This double gear is the last step but one in a toy spider's gear train. It spins on a fixed steel pin of 1.0 mm, between two bosses whose faces are 6.0 mm apart. Measured from the first boss, a nylon pinion with 8 teeth of module 0.3 covers the first 3.0 mm; its axis is 6.3 mm away, and it must be slowed by 4.25. The wheel moulded on that pinion ends 0.2 mm short of the first boss's face and reaches to 1.0 mm from this gear's axis; the boss, 2.8 mm across, is cut back there for it. The output gear, of acetal, has 30 teeth of module 0.4 at 7.8 mm and lies from 2.7 to 5.7 mm. It moves 0.4 mm toward the first boss when its clutch slips, and must stay in mesh. The output gear's teeth pass up to 10 N. The train runs in grease, and 200,000 are needed a year.

The neighbours give the teeth. Slowing 8 teeth by 4.25 needs a wheel of 34, and 7.8 mm between axes in module 0.4 makes 39 teeth together, so the pinion has 9. Both are moulded in one piece, so no joint has to pass the torque.

The wheel is 1.8 mm thick. The pinion is 4.0 mm long, from 1.9 to 5.9 mm, so the output gear stays fully in mesh when it moves. That leaves 0.1 mm of end play on each side.

A pinion of 9 teeth is easily weakened at its roots, so its profile is shifted outward and the wheel's inward. About 0.9 mm of wall stays between the pinion's roots and the 1.05 mm bore. The material is nylon, which wears well against the acetal output gear. Against the nylon pinion that drives the wheel it wears faster, and that mesh depends on the grease. The wheel's back runs only 0.3 mm from the neighbouring wheel, so the gate sits beside the boss's rubbing face in a well 0.45 mm deep, where its stub can't touch.

The model, in CadQuery:

```python
"""Third gear. Z runs along the pin from the first boss, whose face is at z = 0.8, to the second."""

import math
import cadquery as cq

PRESSURE_ANGLE, SHIFT, BACKLASH = 20, 0.4, 0.06
PINION_DEDENDUM, ROOT_FILLET, ROOT_LEAN = 1.25, 0.38, 10  # a pinion's gaps: depth and corner radius in modules, and the lean of their sides
STAGES = [(8, 30), (8, 34), (8, 34), (9, 30)]  # pinion and wheel, from the motor on
MODULES = (0.3, 0.3, 0.3, 0.4)
CLUSTERS = [(-2.7, -1.7, 2.3), (-0.5, 0.6, 3.8), (0.9, 2.7, 6.7)]  # depth of the back, of the wheel's face and of the pinion's end
PIN_BORE = 1.05
WELL_R, WELL_D, WELL_DEPTHS, WELL_DRAFT = 2.2, 1.0, (0.35, 0.35, 0.45), 30  # a well in each cluster's back keeps the gate's vestige under that thrust face


def tip_radius(teeth, module):
    """Pinions are shifted out, and wheels are shifted in."""
    return module * (teeth / 2 + (0.95 + SHIFT if teeth < 12 else 1 - SHIFT))


def base_radius(teeth, module):
    return module * teeth / 2 * math.cos(math.radians(PRESSURE_ANGLE))


def flank_angle(teeth, module, r):
    """Half the angle that an involute tooth takes up at the radius r."""
    shift, thinner = (SHIFT, 0) if teeth < 12 else (-SHIFT, BACKLASH)
    angle, here = math.radians(PRESSURE_ANGLE), math.acos(min(base_radius(teeth, module) / r, 1))
    return (module * (math.pi / 2 + 2 * shift * math.tan(angle)) - thinner) / (module * teeth) + math.tan(angle) - angle - math.tan(here) + here


def toothed(teeth, module, z):
    """The outline at z of a spur gear with a tooth on X; below the base circle a wheel's gaps are fully rounded, and a pinion's have a flat floor for the wheel's tips."""
    base, tip = base_radius(teeth, module), tip_radius(teeth, module)
    root = module * (teeth / 2 - (PINION_DEDENDUM - SHIFT if teeth < 12 else 1.35 + SHIFT))
    radii = [base + (tip - base) * (k / 4) ** 1.5 for k in range(5)]

    def at(r, side, tooth):
        angle = 2 * math.pi * tooth / teeth + side * flank_angle(teeth, module, r)
        return r * math.cos(angle), r * math.sin(angle)

    outline = cq.Workplane("XY", origin=(0, 0, z))
    for k in range(teeth):
        outline = (
            outline.spline([at(r, -1, k) for r in radii])
            .lineTo(*at(tip, 1, k))
            .spline([at(r, 1, k) for r in radii[::-1]])
        )
        start, floor, end = at(base, 1, k), at(root, 0, k + 0.5), at(base, -1, k + 1)
        if teeth < 12:
            a, b = cq.Vector(*start), cq.Vector(*end)
            drop = cq.Vector(*floor) - (a + b) * 0.5
            along = (b - a).normalized()
            lean = along * (drop.Length * math.tan(math.radians(ROOT_LEAN)))
            p, q = a + drop + lean, b + drop - lean
            # distance from a corner to the ends of its fillet
            t = ROOT_FILLET * module * math.tan(math.radians(90 - ROOT_LEAN) / 2)
            p1, p2 = p + (a - p).normalized() * t, p + along * t
            q1, q2 = q - along * t, q + (b - q).normalized() * t
            outline = (
                outline.lineTo(p1.x, p1.y)
                .tangentArcPoint((p2.x, p2.y), relative=False)
                .lineTo(q1.x, q1.y)
                .tangentArcPoint((q2.x, q2.y), relative=False)
                .lineTo(*end)
            )
        else:
            outline = outline.threePointArc(floor, end)
    return outline.close()


stage = 2

back, face, end = CLUSTERS[stage]
wheel = toothed(STAGES[stage][1], MODULES[stage], back).extrude(face - back)
pinion = toothed(STAGES[stage + 1][0], MODULES[stage + 1], face).extrude(end - face)

# the pin's hole, with a lead-in at the back
r, lead = PIN_BORE / 2, 0.2
bore = (
    cq.Workplane("XZ")
    .polyline([(0, back), (r + lead, back), (r, back + lead), (r, end), (0, end)])
    .close()
    .revolve(360, (0, 0, 0), (0, 1, 0))
)

depth = WELL_DEPTHS[stage]
well = cq.Workplane(
    obj=cq.Solid.makeCone(
        WELL_D / 2 + depth * math.tan(math.radians(WELL_DRAFT)),
        WELL_D / 2,
        depth,
        cq.Vector(WELL_R, 0, back),
        cq.Vector(0, 0, 1),
    )
)

result = wheel.union(pinion).cut(bore).cut(well)
```
